Behind the last motor of a painting robot, the wrist has an opening for its plugs. It needs a removable cover, which also carries the valve that lets purge air out.

- Wrist's rear face: 53 × 94 mm, opening 44 × 84 mm, four M3 threads 8 mm deep at 41 × 81 mm, in Ø9 posts that fill the opening's corners, all about one centre.
- A 1 mm rubber gasket between, squeezed to 0.8 mm.
- Valve: M8 × 1, thread 4.5 mm long, hexagon 12 mm; it opens at 1 kPa.
- The wrist swings in a slot 58 mm wide.
- Paint mist, IP54. Weight here has a long lever on the arm's joints.
- Yearly need: 300.

The valve's thread sets the thickness: 4.76 mm aluminium plate takes all 4.5 mm of it, so no nut or welded boss is needed. In steel the same plate would weigh about 183 g; in aluminium it is some 63 g, at the end of the arm where it counts.

Air pressure hardly matters, at 1 kPa × 44 × 84 mm = 3.7 N. The plate's stiffness goes into pressing the gasket evenly between only four screws, the longer pair of sides having them 81 mm apart.

The outline follows the wrist's rear face, 53 × 94 mm with 3 mm corners, and leaves 2.5 mm to each side of the slot. Four Ø3.4 holes match the threads. The valve sits on the centre line, 28 mm below the middle, where its hexagon stays clear of the screws. The laser cuts the plate; the M8 × 1 thread is drilled and tapped in a jig.

The model, in build123d:

```python
"""Wrist cover."""

import math
from typing import NamedTuple
from build123d import *

AIR_VALVE = (8, 1)
BLOCK_H = 47
TAIL_X, TAIL_HALF = 61.5, 26.5
TAIL_COVER_T = 4.76
TAIL_SCREWS = (41, 81)
AIR_VALVE_Z = -28
UP = (Align.CENTER, Align.CENTER, Align.MIN)
DOWN = (Align.CENTER, Align.CENTER, Align.MAX)
CUT = Mode.SUBTRACT
THREAD_PITCH = {3: 0.5, 4: 0.7, 5: 0.8, 6: 1, 8: 1.25, 10: 1.5, 12: 1.75, 32: 1.5}  # ISO 261
CLEAR = {3: 3.4, 4: 4.5, 5: 5.5, 6: 6.6, 8: 9, 10: 11}  # ISO 273
HEAD = {3: 5.5, 4: 7, 5: 8.5, 6: 10, 8: 13, 10: 16}  # ISO 4762


def corners(w, h, about=(0, 0)):
    return [(about[0] + a * w / 2, about[1] + b * h / 2) for a, b in ((1, 1), (-1, 1), (-1, -1), (1, -1))]


def on_x(x, y=0, z=0, way=1):
    """The plane across X; its own x is Y."""
    return Plane((x, y, z), (0, 1, 0), (way, 0, 0))


def on_z(z, x=0, y=0, way=1):
    return Plane((x, y, z), (1, 0, 0), (0, 0, way))


def outline(points, radius=0):
    """A closed polygon as a sketch."""
    area = sum(a[0] * b[1] - a[1] * b[0] for a, b in zip(points, [*points[1:], points[0]]))
    with BuildSketch() as sketch:
        Polygon(*(points if area > 0 else points[::-1]), align=None)
        if radius:
            fillet(sketch.vertices(), radius)
    return sketch.sketch


class Holes(NamedTuple):
    """A pattern of like holes. face looks out of the metal; kind is drill, tap or ream; sunk is a counterbore's diameter and depth."""
    face: Plane
    spots: list
    d: float
    depth: float
    kind: str = "drill"
    sunk: tuple = None
    through: bool = False
    fine: float = None  # pitch, where it isn't the usual one
    run_out: float = 1  # drilled beyond the reamer
    mouth: float = 0  # diameter of a 90 degree countersink

    @property
    def pitch(self):
        return self.fine or THREAD_PITCH[self.d]

    @property
    def core(self):
        return round(self.d - self.pitch + 0.01, 1)

    @property
    def drilled(self):
        return self.depth if self.through or self.kind == "drill" else self.depth + (2.5 * self.pitch if self.kind == "tap" else self.run_out)

    def places(self, lift=0):
        return [self.face.location * Pos(u, v, lift) for u, v in self.spots]

    def heads(self):
        """Where the heads of the screws bear."""
        return self.places(-self.sunk[1] if self.sunk else 0)

    def threads(self):
        return [{"male": False, "d": self.d, "pitch": self.pitch, "from": [round(v, 3) for v in a.position], "to": [round(v, 3) for v in b.position]}
                for a, b in zip(self.places(), self.places(-self.depth))]


def tapped(face, spots, m, depth, through=False):
    return Holes(face, spots, m, depth, "tap", None, through)


def port(face, spots, plug, depth, through=True):
    """Fine threads, here the valve's. They are drawn at their outer diameter; core is the drill's."""
    return Holes(face, spots, plug[0], depth, "tap", None, through, plug[1])


def clearance(face, spots, m, depth, sunk=0):
    return Holes(face, spots, CLEAR[m], depth, "drill", (math.ceil(HEAD[m] + 0.9), sunk) if sunk else None, True)


def drill(*patterns):
    for holes in patterns:
        with Locations(*holes.places()):
            Cylinder(holes.d / 2, holes.depth, align=DOWN, mode=CUT)
            if holes.mouth:
                Cone(holes.mouth / 2 - 1.5, holes.mouth / 2, 1.5, align=DOWN, mode=CUT)
            if holes.drilled > holes.depth:
                Cylinder(holes.core / 2 if holes.kind == "tap" else holes.d / 2 - 0.1, holes.drilled, align=DOWN, mode=CUT)
        if holes.sunk:
            with Locations(*holes.places(-holes.sunk[1])):
                Cylinder(holes.sunk[0] / 2, holes.sunk[1] + 2, align=UP, mode=CUT)


def rounded(w, h, r, about=(0, 0)):
    return outline(corners(w, h, about), r)


TAIL_TAPS = tapped(on_x(TAIL_X), corners(*TAIL_SCREWS), 3, 8)
TAIL_HOLES = clearance(on_z(TAIL_COVER_T), TAIL_TAPS.spots, 3, TAIL_COVER_T)
AIR_VALVE_TAP = port(on_z(TAIL_COVER_T), [(0, AIR_VALVE_Z)], AIR_VALVE, TAIL_COVER_T)


def tail_outline():
    return rounded(2 * TAIL_HALF, 2 * BLOCK_H, 3)


with BuildPart() as cover:
    extrude(tail_outline(), TAIL_COVER_T)
    drill(TAIL_HOLES, AIR_VALVE_TAP)

result = cover.part
```
